- Shuts one flank of a driverless carrier and lets the heat of its electronics out. One pattern must fit both flanks.
- Datum: middle of the length at the lower edge, seen from outside.
- The end covers finish at x ±620. They are 280 mm high, with a 25 mm round upper edge.
- M8 fixings at x 0 and ±450, z 68. On top, M6 at x ±60, ±310 and ±560, 55 in from the face, shared with a deck whose edge is 26 in.
- A status lamp with a 22 mm barrel sits at x 0, z 201.
- The electronics are centred 280 mm from the middle, to the right on one flank and to the left on the other. Their housings end at z 129.
- Fitters take the cover off to reach wheels and trays.
- Wet floors, iron dust. 200 a year.

One pattern for both flanks means a symmetrical cover. The electronics lie right of the middle on one side and left on the other, so there are vents at both ends, centred at x ±290.

Each group has nine upright slots, 80 x 6 mm, about 4,250 mm² in all. They start at z 133, just above the housings, where warm air collects and floor splash seldom reaches. At 6 mm they keep fingers out.

The cover is 1,238 mm long, which leaves a 1 mm seam at each end. It is 1.5 mm DC01 sheet: everything is laser-cut flat, then the top edge is rolled to the 25 mm radius. The 70 mm flange reaches past the deck screws, and its 7.6 mm holes give M6 some room over that length.

It has no tabs or hooks, so once its screws are out it pulls straight off. The lamp is reached only from behind, so it is unplugged when the cover is a hand's width out. Every cut edge is broken by 0.3 mm on both sides of the sheet, while it is still flat. Breaking the outside alone would leave the flange's long edge and all inner edges sharp, and the fitters' fingers close on those too.

CAD program (CadQuery, mm):

```python
"""Side cover."""

import cadquery as cq

LENGTH = 1500
CORNER_R = 130
SHELL_Z, SHELL_H, EDGE_R = 42, 280, 25
SKIN, SEAM = 1.5, 1
FLANGE_IN = 70  # the covers' top flange reaches this far in, under the deck
PANEL_Z = 243
DISPLAY_Z = 215
FACE_SCREW_Z = 110
SIDE_SCREW_YS = (-450, 0, 450)
VENT_Y, VENT_PITCH, VENT_COUNT, VENT_L, VENT_W = 290, 20, 9, 80, 6
SIDE_DECK_YS = (60, 310, 560)
CONTROL_HOLE = 22.5  # IEC 60947-5-1 panel hole
RAIL_IN = 55
CLEAR = {3: 3.4, 4: 4.5, 5: 5.5, 6: 6.6, 8: 9, 10: 11, 12: 13.5}
EDGE_BREAK = 0.3  # on the cut edges that a hand meets, of plates and covers too large for the tumbler
SIDES = (-1, 1)


def to_break(edge):
    """Whether an edge runs along the sheet and is not a bend line."""
    c = edge.Center()
    bend_line = abs(c.y - EDGE_R) < 1e-3 or abs(c.z - (SHELL_H - EDGE_R)) < 1e-3
    return edge.Length() > 2 * SKIN and not bend_line


# A cover's section, over the round edge, to the end of its flange
cover = (
    cq.Workplane("YZ")
    .moveTo(FLANGE_IN, SHELL_H)
    .lineTo(EDGE_R, SHELL_H)
    .tangentArcPoint((0, SHELL_H - EDGE_R), relative=False)
    .lineTo(0, 0)
    .lineTo(SKIN, 0)
    .lineTo(SKIN, SHELL_H - EDGE_R)
    .tangentArcPoint((EDGE_R, SHELL_H - SKIN), relative=False)
    .lineTo(FLANGE_IN, SHELL_H - SKIN)
    .close()
    .extrude(LENGTH / 2 - CORNER_R - SEAM, both=True)
)

vents = [
    (s * VENT_Y + (i - (VENT_COUNT - 1) / 2) * VENT_PITCH, DISPLAY_Z)
    for s in SIDES
    for i in range(VENT_COUNT)
]
openings = (
    cq.Workplane("XZ", origin=(0, 0, -SHELL_Z))
    .pushPoints([(x, FACE_SCREW_Z) for x in SIDE_SCREW_YS])
    .circle(CLEAR[8] / 2)
    .pushPoints([(0, PANEL_Z)])
    .circle(CONTROL_HOLE / 2)
    .pushPoints(vents)
    .slot2D(VENT_L, VENT_W, 90)
    .extrude(2 * SKIN, both=True)
)
deck_holes = (
    cq.Workplane("XY", origin=(0, 0, SHELL_H))
    .pushPoints([(s * x, RAIL_IN) for s in SIDES for x in SIDE_DECK_YS])
    .circle((CLEAR[6] + 1) / 2)
    .extrude(-SKIN)
)
cover = cover.cut(openings).cut(deck_holes)

# on both sides of the sheet, all but the bend lines; the chamfers of the ends run on over the round edge
cover = cover.edges().filter(to_break).chamfer(EDGE_BREAK)

result = cover
```
